Epoxy and a 0.9 mm buffered fibre have to reach a sliding ferrule carrier without the glue touching the spring round it. The carrier's tail is a stem 1.4 mm in diameter and 2.5 long; count from the shoulder at its front. The spring round the stem is 1.8 mm inside. A fixed post with a 1.8 mm bore runs from 6.4 to 18.7, and the cord's end, with a 1.3 mm hole, closes it off there. The carrier moves back 2.0 mm in use, and this part moves with it and must never come off. One million a year, for −20 to 70 °C.

This is a length of extruded PTFE tube, cut square. PTFE slides freely in the post, and epoxy hardly sticks to it.

The 1.3 bore is stretched over the 1.4 stem, so it grips without glue. Stretched, the 1.6 outside grows to about 1.7, which still passes inside the spring. The fibre's buffer has 0.2 of room all round for the glue needle's flow and for threading.

Length does the rest. At 16.5 the tube ends 2.2 short of the cord. It sits on 2.5 of stem, so it meets the cord before it can creep off. With the carrier fully back, 0.2 is still free, and the tube never blocks the stroke.

CAD program (CadQuery, mm):

```python
"""Guide tube, along x: the shoulder of the carrier's stem is at x = 7.3, with the cord toward +x."""

import cadquery as cq

pilot_end = 7.3
guide_d, guide_bore, guide_l = 1.6, 1.3, 16.5  # stretched on the stem; it meets the jacket before it can leave it

result = (
    cq.Workplane("YZ", origin=(pilot_end, 0, 0))
    .circle(guide_d / 2)
    .circle(guide_bore / 2)
    .extrude(guide_l)
)
```
